This removable cover closes the rear of a cleaning robot's skirt. Technicians take it off to reach the tools. Heights are from the floor, widths from the centreline.

- It continues the skirt's surface, from 63 mm up to the opening's top at 198 mm. The skirt's upright edges are 188 mm ahead of the rearmost point.
- A steel lip lies 3.7 mm inside the surface, with M4 threads at ±56 mm, 76 mm high.
- Two charging contacts on 16.2 mm bosses come through at ±22 mm, 76 mm high.
- Two ultrasonic sensors, rim 55 × 25 mm and body 43 × 15 mm, lie level at ±62 mm, 116 mm high.
- Steel catches face outward at ±242.2 mm, 168 mm high, 21 mm behind the skirt's edges.
- It takes knocks at the dock, and splashes.
- 2,000 a year.

A double-curved skin with five kinds of neighbour suits injection moulding. I use PC-ABS, which is tough against knocks, 3.5 mm thick. That leaves 0.2 mm to the steel lip, which therefore backs the wall at the dock.

Two M4 screws through 4.5 mm holes hold the middle. They sit only 56 mm from the centreline, so the long side wings would spring away from the skirt. Each wing has a pad for a 12 × 3 mm magnet that meets its steel catch. The pads run up into the wall, which leans in and swallows them about 13 mm below the cover's top edge, so the mould draws them without an undercut. A technician undoes two screws and frees the sensors' leads.

The openings for the contacts are 19 mm, which clears their bosses by 1.4 mm all round. The sensors have flat, bevelled seats. All these holes point straight back and are formed by one slide. The upright edges lean 0.6°, so the mould's halves draw them without a slide. A 1 mm gap to the skirt takes up moulding scatter.

The part in CadQuery (millimetres):

```python
"""Tail cover."""

import math
import cadquery as cq

WALL = 3.5
DRAFT = 1
CLEAR = {3: 3.4, 4: 4.5, 5: 5.5, 6: 6.6, 8: 8.4}  # clearance holes
MAGNET_H = 3
SKIRT = ((41, 252.9, -283.6, 288.6, 113, 104), (63, 252.5, -283, 288, 114, 104), (85, 252.1, -282.4, 287.4, 115, 104),
         (107, 251.7, -281.2, 286.2, 116, 105), (129, 251.2, -278.4, 283.2, 118.5, 108.5), (151, 250.4, -272.5, 276.5, 123, 115),
         (173, 249.3, -264.2, 267, 130, 125), (195, 247.8, -255, 256.5, 138, 135.5), (217, 246, -246, 246, 146, 146))
SKIRT_Z = 63
SEAM_LEAN = math.tan(math.radians(0.6))  # draft on the edges of covers
TAIL_Y, TAIL_TOP = 100, 198
CATCH_Z = 168
TAIL_CATCH = (242.2, 121)
POD = (25, 55)
POD_BODY = (15, 43)
TAIL_POD = (62, 116)
TAIL_HOLE_Z, TAIL_HOLE_X, CONTACT_X = 76, 56, 22
UP = (0, 0, 1)
DOWN = (0, 0, -1)
LEFT = (1, 0, 0)
BACK = (0, 1, 0)
SIDES = (1, -1)


def skirt_hull(inset=0.0):
    """A solid through rows of the skin, inset all round."""
    sections = []
    for z, half, front, back, r_front, r_back in SKIRT:
        half, front, back = half - inset, front + inset, back - inset
        corners = [(cq.Vector(half, front, z), r_front - inset), (cq.Vector(half, back, z), r_back - inset),
                   (cq.Vector(-half, back, z), r_back - inset), (cq.Vector(-half, front, z), r_front - inset)]
        face = cq.Face.makeFromWires(cq.Wire.makePolygon([point for point, _ in corners], close=True))
        for point, radius in corners:
            corner = min(face.Vertices(), key=lambda v: (v.Center() - point).Length)
            face = face.fillet2D(radius, [corner])
        sections.append(face.outerWire())
    return cq.Solid.makeLoft(sections)


def tail_opening(gap=0.0):
    return (
        cq.Workplane("YZ", origin=(-300, 0, 0))
        .polyline([(TAIL_Y + gap - 100 * SEAM_LEAN, 20), (340, 20), (340, TAIL_TOP - gap),
                   (TAIL_Y + gap + (TAIL_TOP - 120) * SEAM_LEAN, TAIL_TOP - gap)])
        .close()
        .extrude(600)
        .edges("|X").edges(">Z").edges("<Y")
        .fillet(12 - gap)
    )


def pod_opening(point, normal, reach=12):
    """A flat, bevelled seat for the pod's rim, and the hole for its body in the line of draw."""
    seat = (
        cq.Workplane(cq.Plane(point - normal * 0.8, LEFT, normal))
        .slot2D(POD[1] + 0.3, POD[0] + 0.3)
        .extrude(0.8 + 0.6, taper=-40)
    )
    hole = (
        cq.Workplane(cq.Plane(point - normal * 2 - cq.Vector(BACK) * 12, LEFT, BACK))
        .slot2D(POD_BODY[1] + 3, POD_BODY[0] + 1.5)
        .extrude(12 + reach, taper=-DRAFT)
    )
    return seat.union(hole)


skin = skirt_hull()
cover = (
    cq.Workplane(obj=skin)
    .intersect(cq.Workplane("XY", origin=(0, 0, SKIRT_Z)).box(800, 800, TAIL_TOP + 5 - SKIRT_Z, centered=(True, True, False)))
    .cut(cq.Workplane(obj=skirt_hull(WALL)))
    .intersect(tail_opening(1))
)

# pads for the magnets that hold its two wings
pad_limit = cq.Workplane(obj=skirt_hull(WALL / 2))
for s in SIDES:
    pad = (
        cq.Workplane(cq.Plane((s * (TAIL_CATCH[0] + MAGNET_H + 3.76), TAIL_CATCH[1], TAIL_TOP - 1), LEFT, DOWN))
        .sketch().rect(8, 15).vertices().fillet(1).finalize()
        .extrude(TAIL_TOP - 1 - (CATCH_Z - 6.5), taper=0.6)
    )
    cover = cover.union(pad.intersect(pad_limit))

for x, d in ((TAIL_HOLE_X, CLEAR[4]), (CONTACT_X, 19)):  # screws and charging contacts
    cover = cover.cut(
        cq.Workplane("XZ", origin=(0, 300, TAIL_HOLE_Z))
        .pushPoints([(side * x, 0) for side in SIDES])
        .circle(d / 2)
        .extrude(30)
    )

back_face = cq.Workplane(obj=skin).faces(">Y").val()
for s in SIDES:
    x, z = s * TAIL_POD[0], TAIL_POD[1]
    ray = cq.Edge.makeLine(cq.Vector(x, 0, z), cq.Vector(x, 400, z))
    point = ray.intersect(skin).Edges()[0].endPoint()
    cover = cover.cut(pod_opening(point, back_face.normalAt(point)))

result = cover
```
